A ball bearing used as a cam roller needs an axle that fixes it to an aluminium arm. The arm's face is the datum: on it lies a 0.5 mm shim, then the bearing, 4 × 12 × 4 mm, with an inner ring 6.3 mm across. The arm has an M3 thread at least 7.5 mm deep. A fixed plate can pass over the edge of the roller 6 mm above the face, so everything must stay below that. The cam pushes sideways on the middle of the roller with up to 29 N, for 200,000 strokes in clean room air. With two rollers in each stage, we need 240 a year.

303 stainless, turned from bar, gives the seat, thread and head on one axis without a coating.

The 4 mm seat is 4.2 mm long, 0.3 mm less than shim and bearing together. The head therefore clamps the inner ring before the seat can touch the arm. Under the head, a step 6 mm across and 0.2 mm high touches only that ring and keeps the 8.6 mm head off the shield. With this step the head is 1.1 mm thick and ends 5.6 mm above the face, below the passing plate. A 2 mm hexagon socket drives it and runs down into the seat.

The thinnest section is the 2.3 mm thread relief. Taken without help from the clamping, 29 N × 3.4 mm / 1.19 mm³ = 83 MPa, well below the yield of 303.

The part in build123d (millimetres):

```python
"""Roller stud; z = 0 is the underside of the step, on the bearing's inner ring, 4.5 above the arm's face."""

from build123d import *

UP = (0, 0, 1)
DOWN = (0, 0, -1)
PITCH = {1.6: 0.35, 2: 0.4, 2.5: 0.45, 3: 0.5, 4: 0.7}  # ISO metric coarse
ROLLER_BORE = 4
STUD_HEAD_D, STUD_HEAD_T, STUD_STEP, STUD_SHOULDER, STUD_L, STUD_KEY = 8.6, 1.1, 0.2, 4.2, 9.5, 2


def outline(plane, corners):
    """A closed sketch through corners (x, y) or (x, y, radius)."""
    with BuildSketch(plane, mode=Mode.PRIVATE) as sketch:
        with BuildLine():
            Polyline([c[:2] for c in corners], close=True)
        make_face()
        for corner in corners:
            if len(corner) > 2:
                fillet(sketch.vertices().sort_by_distance((*corner[:2], 0))[0], corner[2])
    return sketch.sketch


def barrel(d, length, at=(0, 0, 0), along=UP, mode=Mode.ADD):
    with Locations(Plane(at, z_dir=along)):
        Cylinder(d / 2, length, align=(Align.CENTER, Align.CENTER, Align.MIN), mode=mode)


def turned(profile, mode=Mode.ADD):
    """Revolves a profile of (diameter, z) about z."""
    revolve(outline(Plane.XZ, [(d / 2, *rest) for d, *rest in profile]), Axis.Z, mode=mode)


def hex_socket(flats, top, depth):
    with BuildSketch(Plane.XY.offset(top), mode=Mode.PRIVATE) as key:
        RegularPolygon(flats / 2, 6, major_radius=False)
    extrude(key.sketch, -depth, mode=Mode.SUBTRACT)


def threaded_end(d, tip, shoulder):
    """A stud from its chamfered tip to the relief under its shoulder."""
    root, relief = round(d - 1.4 * PITCH[d], 1), 1.5 if d > 3 else 1.2
    return [(root, tip), (d, tip + (d - root) / 2), (d, shoulder - relief), (root, shoulder - relief), (root, shoulder)]


STUD_SHANK = [(ROLLER_BORE - 0.5, -STUD_SHOULDER), (ROLLER_BORE, 0.25 - STUD_SHOULDER), (ROLLER_BORE, 0), (6, 0), (6, STUD_STEP), (STUD_HEAD_D, STUD_STEP), (STUD_HEAD_D, STUD_HEAD_T)]

with BuildPart() as part:
    turned([(0, -STUD_L), *threaded_end(3, -STUD_L, -STUD_SHOULDER), *STUD_SHANK, (0, STUD_HEAD_T)])
    hex_socket(STUD_KEY, STUD_HEAD_T, STUD_KEY)
    barrel(STUD_KEY, STUD_KEY + 0.5, (0, 0, STUD_HEAD_T), DOWN, Mode.SUBTRACT)

result = part.part
```
